Laboratory staff feed their own probes, with plugs up to 20 mm across, through the back of an incubator, and each of the 600 machines built a year needs a lined passage for them. Measured rearward from the inner face of the chamber's stainless back, it begins at -6 mm, flush with a welded collar of 28.1 mm bore, crosses the lagging, and comes out through a 30 mm hole in a painted steel panel that lies from 106 to 107.5 mm; silicone plugs, 26 mm across, tapering to 24 mm at the tip and 16 mm deep, close both ends. The chamber is humid, is wiped with 70% ethanol and is disinfected at 120 °C, while metal outside should stay below 60 °C.

A 25 mm bore passes a 20 mm plug with 2.5 mm all round, and squeezes the silicone plugs by up to 1 mm so that they seal. The passage is a plain length of 304 stainless tube, sawn and deburred: it meets the same wet air and ethanol as the chamber, and can be welded to its back.

Outside it measures 28 mm. That fits the collar closely, and leaves 1 mm all round in the rear panel's hole, so the hot tube doesn't touch the paint.

It is 120 mm long, from the collar's face to 6.5 mm behind the panel, where the outer plug can be gripped. The 1.5 mm wall carries little heat at 120 °C: 15 x 0.000125 x 95 / 0.106 = 1.7 W. The tube's outer end may still pass 60 °C, and that is to be tested.

The part in build123d (millimetres):

```python
"""Port tube. z points rearward from its inner end, which lies 6 mm in front of the inner face of the chamber's back."""

from build123d import *

PORT_D, PORT_BORE, PORT_L = 28, 25, 120


def outline(*corners):
    """A polygon; a corner's third number rounds it."""
    with BuildSketch() as shape:
        with BuildLine():
            Polyline([c[:2] for c in corners], close=True)
        make_face()
        for x, y, r in (c for c in corners if len(c) == 3):
            fillet(shape.vertices().sort_by_distance((x, y, 0))[0], r)
    return shape.sketch


def spin(shape, mode=Mode.ADD):
    with BuildSketch(Plane.XZ) as sketch:
        add(shape)
    revolve(sketch.sketch.faces(), Axis.Z, mode=mode)


def turned(*profile):
    with BuildPart() as piece:
        spin(outline(*profile))
    return piece.part


d = PORT_D
bore = PORT_BORE
length = PORT_L

result = turned((bore / 2, 0), (d / 2, 0), (d / 2, length), (bore / 2, length))
```
